- Insulates two charging contact blocks from the metal bar that carries them.
- Datum: the middle of the bar's top face. The bar is anodised aluminium, 15 mm wide and 651 mm long.
- Blocks: centred at ±65 mm along the bar, each with a foot of 46 x 15 mm and M3 screws 19 mm either side of its centre.
- Wires: two per block rise through 4.5 mm holes in the bar, 5 mm either side of the block's centre and 2 mm behind the bar's middle line.
- Electrical: 13 V, 6 A, in air that may be damp.
- Load: the screws' clamping, and up to 80 N of push along the surface.
- 2,400 a year.

Anodising is a thin skin and a scratch goes through it, so 13 V contacts shouldn't rely on it. A separate insulating layer does the job, and acetal takes up very little water. But acetal burns readily (UL 94 HB), and the strip closes the blocks' undersides, 1.5 mm below contacts whose wire joints carry 6 A with nobody by. A bad joint there could set acetal alight. So the strip is 1.5 mm FR4 sheet rated V-0, which takes up little water too.

One strip serves both blocks: 196 x 17 x 1.5 mm. It stands 1 mm past the bar on each side, which lengthens the damp path from contact to metal. It runs 10 mm beyond each outer block foot.

The holes repeat the pattern below. Four of 3.4 mm pass the block screws, which also hold the strip, so it needs no glue. Four of 4.5 mm let the wires through.

A flat part with round holes doesn't justify a mould. It is routed from sheet, as a laser chars FR4, with 1 mm corner radii.

The model, in build123d:

```python
"""Contact strip."""

from build123d import *

STRIP = (196, 17, 1.5)  # FR4 sheet, UL 94 V-0
BLOCK_X = 65
BLOCK_SCREW_X = 19
PIN_X = 5
WIRE_HOLE = 4.5
WIRE_HOLE_Y = -2
CLEAR = {3: 3.4, 4: 4.5, 5: 5.5, 6: 6.6, 8: 9}
BLOCK_SCREWS_X = [b + x for b in (-BLOCK_X, BLOCK_X) for x in (-BLOCK_SCREW_X, BLOCK_SCREW_X)]
PINS_X = [b + x for b in (-BLOCK_X, BLOCK_X) for x in (-PIN_X, PIN_X)]

with BuildPart() as strip:
    with BuildSketch():
        RectangleRounded(*STRIP[:2], 1)
        with Locations(*[(x, 0) for x in BLOCK_SCREWS_X]):
            Circle(CLEAR[3] / 2, mode=Mode.SUBTRACT)
        with Locations(*[(x, WIRE_HOLE_Y) for x in PINS_X]):
            Circle(WIRE_HOLE / 2, mode=Mode.SUBTRACT)
    extrude(amount=STRIP[2])

result = strip.part
```
